This gear takes the drive off a 0.985 mm hardened motor shaft at up to 22,000 rpm and up to 1.8 mN m, and turns a 35-tooth steel wheel 2.9 times slower. The wheel is of module 0.15, 20 degrees, with a profile shift of -0.05, on an axis 3.606 mm away; measured from the frame plate behind, its teeth lie at 0.35 to 0.95 mm, and the shaft ends at 1.3 mm. The gear must hold on the plain shaft without a key, in grease, and 1,000,000 a year are wanted, from a shop whose finest hob is module 0.3.

Twelve teeth give 35 / 12 = 2.92. The plain centre distance for 47 teeth is 3.525 mm, so the pair must be spread by 0.08 mm; a profile shift of +0.6 does that and also prevents undercut.

The teeth are too fine to hob here, so the gear is moulded from 42CrMo4 powder, with rounded roots that fill well. The tooth force is 1.8 / 0.9 = 2 N, which soft steel bears easily. Leaving it unhardened lets the bore be reamed after moulding and pressed on without cracking.

The bore is 0.97 mm, 0.015 mm under the shaft. About 0.32 mm of metal remains between it and the tooth roots. At 1.0 mm wide, the gear covers the 0.6 mm wheel with margin at both sides for end play and pressing depth.

The part in CadQuery (millimetres):

```python
"""Motor pinion. Its rear face lies on z = 0, 0.1 mm in front of the frame plate; +Z points to the shaft's free end."""

from math import acos, cos, pi, radians, sin, tan
import cadquery as cq

MODULE, PRESSURE_ANGLE, ROOT_ROUND = 0.15, 20, 0.5
MOTOR_PINION = (12, 0.6, 0.9, 1.25, 0.05)  # teeth, shift, addendum, dedendum, thinning
MOTOR_PINION_W = 1.0
PINION_BORE = 0.97


def polar(radius, angle):
    return radius * cos(angle), radius * sin(angle)


def gear_outline(gear):
    """Spur teeth, the first one on +X."""
    teeth, shift, addendum, dedendum, thinning = gear
    pressure = radians(PRESSURE_ANGLE)
    pitch_r = MODULE * teeth / 2
    base_r = pitch_r * cos(pressure)
    tip_r = pitch_r + MODULE * (shift + addendum)
    root_r = pitch_r + MODULE * (shift - dedendum)
    thickness = MODULE * (pi / 2 + 2 * shift * tan(pressure) - thinning)

    def half_angle(radius):
        roll = acos(min(base_r / radius, 1))
        return thickness / (2 * pitch_r) + tan(pressure) - pressure - tan(roll) + roll

    form_r = root_r + MODULE * ROOT_ROUND
    mid_r = (form_r + tip_r) / 2  # a flank is the arc through three points of its involute
    outline = cq.Workplane("XY").moveTo(*polar(form_r, -half_angle(form_r)))
    for k in range(teeth):
        middle, step = 2 * pi * k / teeth, 2 * pi / teeth
        outline = (
            outline
            .threePointArc(polar(mid_r, middle - half_angle(mid_r)), polar(tip_r, middle - half_angle(tip_r)))
            .threePointArc(polar(tip_r, middle), polar(tip_r, middle + half_angle(tip_r)))
            .threePointArc(polar(mid_r, middle + half_angle(mid_r)), polar(form_r, middle + half_angle(form_r)))
            .threePointArc(polar(root_r, middle + step / 2), polar(form_r, middle + step - half_angle(form_r)))
        )
    return outline.close()


bore = PINION_BORE

pinion = (
    gear_outline(MOTOR_PINION)
    .extrude(MOTOR_PINION_W)
    .cut(cq.Workplane("XY").circle(bore / 2).extrude(MOTOR_PINION_W))
)

result = pinion
```
